A steel piston needs guiding at its rear end as it travels 20 mm in a 12 mm aluminium bore, and this part does that while seating the piston's return spring. It goes on a knurled seat 6.56 mm across and 5.5 mm long, just ahead of a 9.5 mm flange. The spring, 11.2 mm outside and 9.8 mm inside, pushes it toward that flange with 4.1 to 7.8 N; at full stroke the spring is 12.2 mm long, goes solid at 9.1 mm, and has 5 mm of its far end filled by another part. 800 are needed each year.

Acetal runs on aluminium without added oil, and a plain ring like this is turned from rod; a mould would not pay.

The running flange is 11.85 mm across, which leaves 0.15 mm in the bore. It is only 1 mm thick, because every millimetre here comes off the spring's room. Ahead of it a 9.3 mm spigot centres the spring with 0.25 mm a side. The spigot is 4.5 mm long, so at full stroke 2.7 mm remains to the part at the spring's far end.

The bore is reamed to 6.5 mm, a 0.06 mm press on the knurl, with a 0.3 mm lead-in. The press only keeps the ring in place: the spring drives it against the piston's flange, which carries the load.

CAD program (FreeCAD, mm):

```python
"""Slider."""

import FreeCAD as App
import Part
from FreeCAD import Vector

lead_in = 0.3
slider_d = 11.85
slider_thick = 1
slider_length = 5.5
slider_bore = 6.5
spigot_d = 9.3  # centres the spring

corners = [
    (slider_bore / 2 + lead_in, 0),
    (slider_d / 2, 0),
    (slider_d / 2, slider_thick),
    (spigot_d / 2, slider_thick),
    (spigot_d / 2, slider_length - lead_in),
    (spigot_d / 2 - lead_in, slider_length),
    (slider_bore / 2, slider_length),
    (slider_bore / 2, lead_in),
]
points = [Vector(r, 0, z) for r, z in corners]
section = Part.Face(Part.makePolygon(points + points[:1]))
slider = section.revolve(Vector(0, 0, 0), Vector(0, 0, 1), 360)

result = slider
Part.show(result)
```
